Design the housing where the robot's cables enter at the back of its base. Distances are rearward from the base axis, sideways from the centre plane, and up from the base's underside.

- A round guard of 154 mm radius closes the front. Its cable opening is 28° to each side, heights 45 to 137.
- Four M5 standoffs end 208 mm back, at ±38 sideways, heights 57 and 126.
- Rear face: a connector centred at +12, height 92, with cut-out 82 × 35 and M4 screws at 103 × 32; a PG16 gland at +55, height 45; an M5 press-in earth stud at 0, height 126; two M3 press-in posts at ±26, height 46.
- On the + side, a battery pack of 42 × 57 mm goes in, centred 170 back, height 82. Its lid has M4 screws at 55 × 78.

It sees plugging forces and dust, indoors. 300 a year.

Everything heavy fastens to the rear face, so that face sits directly on the standoffs and the other four walls fold forward from it. One laser-cut blank of 2 mm DC01 does this with four bends and no welding.

The box is 150 mm wide, 115 high and 73.5 deep. It spans heights 25 to 140, which covers the guard's opening. Lid and floor reach over the side walls with 0.5 mm between them, so the bends can close without the sheets colliding. Their front edges are cut to a 154.5 mm radius and follow the guard at 0.5 mm.

Two millimetres holds fewer than three turns of an M4 thread. The connector and the battery lid therefore get 5.4 mm holes for self-clinching nuts. The gland's hole is 22.7 mm, and the standoff screws have 5.5 mm.

The battery window is 44 × 64 mm, which passes the pack with 1 mm at each side and leaves sheet for the lid's screws. At the front that sheet is narrow: screws at 55 × 78 mm would put the two front nuts 6 mm from the side wall's edge, and an M4 self-clinching nut needs about 6.9 mm, or the edge bulges and the nut holds less. The box therefore has its nuts at 53 × 78 mm, which gives 7 mm. The lid's designer is asked to move the lid's four holes to 53 × 78 mm too: at 55 × 78 mm each would lie 1 mm off its nut, and an M4 screw has only 0.25 mm to each side in a 4.5 mm hole.

The part in build123d (millimetres):

```python
"""Connector box."""

from types import SimpleNamespace as Sizes
from build123d import *

CLEAR = {3: 3.4, 4: 4.5, 5: 5.5, 6: 6.6, 8: 9, 16: 17.5}
GUARD_R, GUARD_H, SHEET = 152, 215, 2
BOX_X, BOX_W, BOX_LOW, BOX_HIGH, BOX_SIDE_X, BOX_GAP, BEND_R = -210, 150, 25, 140, -136.5, 0.5, 2
STANDOFF_Y = 38
STANDOFF_Z = (57, 126)
BOX_EARTH = Sizes(at=(0, 126), d=5, l=12)  # self-clinching earth stud in the rear wall; the sheet round it is masked from the powder
CLINCH = {3: Sizes(hole=4.2, d=6.3, h=1.5), 4: Sizes(hole=5.4, d=7.9, h=2)}  # self-clinching nuts
CONNECTOR = Sizes(y=12, z=92, cut=(82, 35), holes=(103, 32), size=(113, 43))  # heavy-duty housing, size 16 B
GLAND = Sizes(y=55, z=45, hole=22.7, thread=22.5, flats=26, h=28)  # PG16, for the camera's cable
PANEL = Sizes(x=-170, z=82, size=(66, 90), window=(44, 64), holes=(53, 78))  # the front nuts lie 7 from the wall's edge; M4 needs 6.9
BOARD = Sizes(size=(60, 26), t=1.6, holes=52, z=46, lift=8)
BOTTOM = (Align.CENTER, Align.CENTER, Align.MIN)


def grid_of(dx, dy, x=0, y=0):
    return [(x + i * dx / 2, y + j * dy / 2) for i, j in ((-1, -1), (1, -1), (1, 1), (-1, 1))]


def bend_profile(t, leg):
    """A quarter bend and its leg: the sheet ends at x = 0 with its outside on y = 0, and turns up to y = leg."""
    with BuildSketch() as face:
        with Locations((0, BEND_R + t)):
            Circle(BEND_R + t)
            Circle(BEND_R, mode=Mode.SUBTRACT)
        Rectangle(BEND_R + t, BEND_R + t, align=Align.MIN, mode=Mode.INTERSECT)
        with Locations((BEND_R, BEND_R + t)):
            Rectangle(t, leg - BEND_R - t, align=Align.MIN)
    return face.sketch


def bent_edge(t, leg, length):
    with BuildPart() as edge:
        extrude(Plane.XZ * bend_profile(t, leg), length / 2, both=True)
    return edge.part


BOX_Z = (BOX_LOW + BOX_HIGH) / 2
BOX_WALL = Plane((BOX_X, 0, 0), x_dir=(0, 1, 0), z_dir=(1, 0, 0))  # outside of the rear wall, looking in
BOX_SIDE = Plane((PANEL.x, BOX_W / 2, PANEL.z), x_dir=(-1, 0, 0), z_dir=(0, 1, 0))
STANDOFFS = [(y, z) for y in (-STANDOFF_Y, STANDOFF_Y) for z in STANDOFF_Z]
BOARD_POSTS = [(y, BOARD.z) for y in (-BOARD.holes / 2, BOARD.holes / 2)]

corner = BEND_R + SHEET
wide, high = BOX_W - 2 * corner, BOX_HIGH - BOX_LOW - 2 * corner
with BuildPart() as box:
    with Locations(BOX_WALL), Locations((0, BOX_Z)):
        Box(wide, high, SHEET, align=BOTTOM)
        for turn, out, length in ((0, wide, high), (90, high, wide), (180, wide, high), (270, high, wide)):
            with Locations(Rot(0, 0, turn) * Pos(out / 2, 0)):
                add(bent_edge(SHEET, BOX_SIDE_X - BOX_X, length))
    for z in (BOX_LOW, BOX_HIGH - SHEET):  # lid and floor reach over the sides
        with Locations((BOX_X + corner + SHEET, 0, z)):
            Box(BOX_SIDE_X - BOX_X - corner - SHEET, BOX_W, SHEET, align=(Align.MIN, Align.CENTER, Align.MIN))
    for y in (-BOX_W / 2, BOX_W / 2 - SHEET):
        with Locations((BOX_X + corner + SHEET, y, BOX_Z)):
            Box(BOX_SIDE_X - BOX_X - corner - SHEET, SHEET, high + 2 * (BEND_R - BOX_GAP), align=(Align.MIN, Align.MIN, Align.CENTER))
    Cylinder(GUARD_R + SHEET + BOX_GAP, GUARD_H, align=BOTTOM, mode=Mode.SUBTRACT)
    with BuildSketch(BOX_WALL):
        with Locations((CONNECTOR.y, CONNECTOR.z)):
            RectangleRounded(*CONNECTOR.cut, 2)
        with Locations(*grid_of(*CONNECTOR.holes, CONNECTOR.y, CONNECTOR.z)):
            Circle(CLINCH[4].hole / 2)
        with Locations(*STANDOFFS):
            Circle(CLEAR[5] / 2)
        with Locations(*BOARD_POSTS):
            Circle(CLINCH[3].hole / 2)
        with Locations((GLAND.y, GLAND.z)):
            Circle(GLAND.hole / 2)
        with Locations(BOX_EARTH.at):
            Circle(BOX_EARTH.d / 2)
    extrude(amount=SHEET, mode=Mode.SUBTRACT)
    with BuildSketch(BOX_SIDE):
        RectangleRounded(*PANEL.window, 2)
        with Locations(*grid_of(*PANEL.holes)):
            Circle(CLINCH[4].hole / 2)
    extrude(amount=-SHEET, mode=Mode.SUBTRACT)

result = box.part
```
